Please design the upper cover of the robot's foot. It hides the metalwork and takes kicks and scuffs, but carries no weight. Datum: the floor under the foot's centre line, toe toward −y. The cover stands on a rubber sole whose upper face is 12 mm above the floor, 95.8 mm wide, from y = −118.4 to 82.4. Inside lies a plate up to 19 mm high, from y = −104 to 68. It reaches 38 mm to each side at y = −60, and narrows to 30 at the toe and 27 at the heel, where its corners are rounded by 22 and 16 mm. At the heel, rod joints reach 71 mm high between y = 24 and 48, within 30 mm of the centre; the rods leave upward. The ankle pitches 50° toes up and 30° down about an axis at y = 4, 64 mm high, and rolls 25° each way about one 49 mm high. Two tongues of the shin cover end 52 mm above the floor beside the ankle, 31.5 mm from the centre. 600 a year.

A hard cover would crack at the first kick against a step, so this one is moulded in TPU with a 2.8 mm wall, which thins to about 2.1 mm where the instep lies flattest. It springs back, and its edge yields if the shin touches it at the end of travel.

The base is 95 mm wide and 200 long, 0.4 mm inside the sole's edge. It is open underneath, and its rim is bonded to the sole. From there the skin narrows all the way up, so the mould's core leaves downward without undercuts.

The opening follows the ankle's motion. It dips to about 41 mm above the floor beside the joint, because a 25° roll swings a shin tongue down to about 38 mm, and there it passes inside the cover. At the heel the edge rises to about 64 mm and hides most of the rod joints from behind, while the rods pass freely through the top.

The part in FreeCAD (millimetres):

```python
"""Shoe."""

import math

import FreeCAD as App
import Part
from FreeCAD import Vector

DRAFT = 1.2
SOLE_T = 12


def row(z, x, y, full, mid=0):
    """One section of a skin. x and y are half sizes or (from, to); mid is the y of its widest line."""
    x, y = (v if isinstance(v, tuple) else (-v, v) for v in (x, y))
    return (z, *x, *y, full, mid)


SHOE_ROWS = (row(SOLE_T, 47.5, (-118, 82), 0.72, -60), row(24, 45.5, (-116, 80), 0.72, -56), row(34, 42.7, (-110, 78), 0.74, -45), row(41, 40.5, (-96, 76.5), 0.75, -30), row(51, 38, (-64, 74), 0.74, -6),
             row(63, 35.3, (-37, 71), 0.7, 14), row(71, 33, (-22, 68), 0.68, 22))


def even(rows, step):
    """Rows at even steps, on curves that pass through the given ones and never overshoot them."""
    spans = [math.hypot(b[0] - a[0], max(abs(v - u) for u, v in zip(a[1:5], b[1:5]))) for a, b in zip(rows, rows[1:])]
    rates = [[(v - u) / h for u, v in zip(a, b)] for a, b, h in zip(rows, rows[1:], spans)]
    slopes = [rates[0], *([2 * p * q / (p + q) if p * q > 0 else 0 for p, q in zip(a, b)] for a, b in zip(rates, rates[1:])), rates[-1]]
    out, count = [], max(round(sum(spans) / step), 8)
    for i in range(count + 1):
        s, k = i * sum(spans) / count, 0
        while k < len(spans) - 1 and s > spans[k]:
            s, k = s - spans[k], k + 1
        t, h = s / spans[k], spans[k]
        out.append([(1 + 2 * t) * (1 - t) ** 2 * a + t * (1 - t) ** 2 * h * p + t * t * (3 - 2 * t) * b + t * t * (t - 1) * h * q for a, b, p, q in zip(rows[k], rows[k + 1], slopes[k], slopes[k + 1])])
    return out


def section(z, x0, x1, y0, y1, full, mid):
    """Four arcs from the widest line to the crests; they lean in from that line by the draft."""
    centre, arcs = (x0 + x1) / 2, []
    for x, y in ((x1, y1), (x0, y1), (x0, y0), (x1, y0)):
        corner = x - math.copysign(math.tan(math.radians(DRAFT)) * full * (y - mid), x - centre)
        curve = Part.BezierCurve()
        curve.setPoles([Vector(x, mid, z), Vector(corner, mid + full * (y - mid), z), Vector(centre + full * (corner - centre), y, z), Vector(centre, y, z)])
        arcs.append(curve.toShape())
    return Part.Wire(arcs)


def skin(rows, inset=0.0):
    """The smooth solid through rows, or the room that lies inset inside it and runs out of each end."""
    fine = even(rows, 9)
    if inset:
        near = [(fine[max(k - 1, 0)], fine[min(k + 1, len(fine) - 1)]) for k in range(len(fine))]
        fine = [[r[0], *(r[i] + inset * min(math.hypot(1, (b[i] - a[i]) / (b[0] - a[0])), 2.8) * (1 if i % 2 else -1) for i in range(1, 5)), *r[5:]] for r, (a, b) in zip(fine, near)]
        below, above = ([2 * a - b for a, b in zip(*ends)] for ends in (fine[:2], fine[:-3:-1]))
        fine = [below, *fine, above]
    return Part.makeLoft([section(*r) for r in fine], True, False, False, 8)


def outline(points, x):
    """A face across x, through (y, z) or (y, z, corner radius)."""
    corners = [Vector(x, p[0], p[1]) for p in points]
    bends = []
    for i, p in enumerate(points):
        corner = corners[i]
        if len(p) == 2:
            bends.append([corner])
            continue
        radius = p[2]
        back = (corners[i - 1] - corner).normalize()
        ahead = (corners[(i + 1) % len(corners)] - corner).normalize()
        half = back.getAngle(ahead) / 2
        reach = radius / math.tan(half)
        middle = corner + (back + ahead).normalize() * (radius / math.sin(half) - radius)
        bends.append([corner + back * reach, middle, corner + ahead * reach])
    edges = []
    for bend, following in zip(bends, [*bends[1:], bends[0]]):
        if len(bend) == 3:
            edges.append(Part.Arc(*bend).toShape())
        edges.append(Part.makeLine(bend[-1], following[0]))
    return Part.Face(Part.Wire(edges))


def shoe():
    wall = 2.8
    opening = outline([(-55, 99), (-42, 62), (-8, 40, 25), (25, 44, 40), (56, 64, 20), (100, 65), (100, 99)], -70).extrude(Vector(140, 0, 0))
    keep = Part.makeBox(800, 800, 200 - (SOLE_T + 0.03), Vector(-400, -400, SOLE_T + 0.03))
    shell = skin(SHOE_ROWS).common(keep)
    shell = shell.cut(skin(SHOE_ROWS, wall))
    return shell.cut(opening)


result = shoe()
Part.show(result)
```
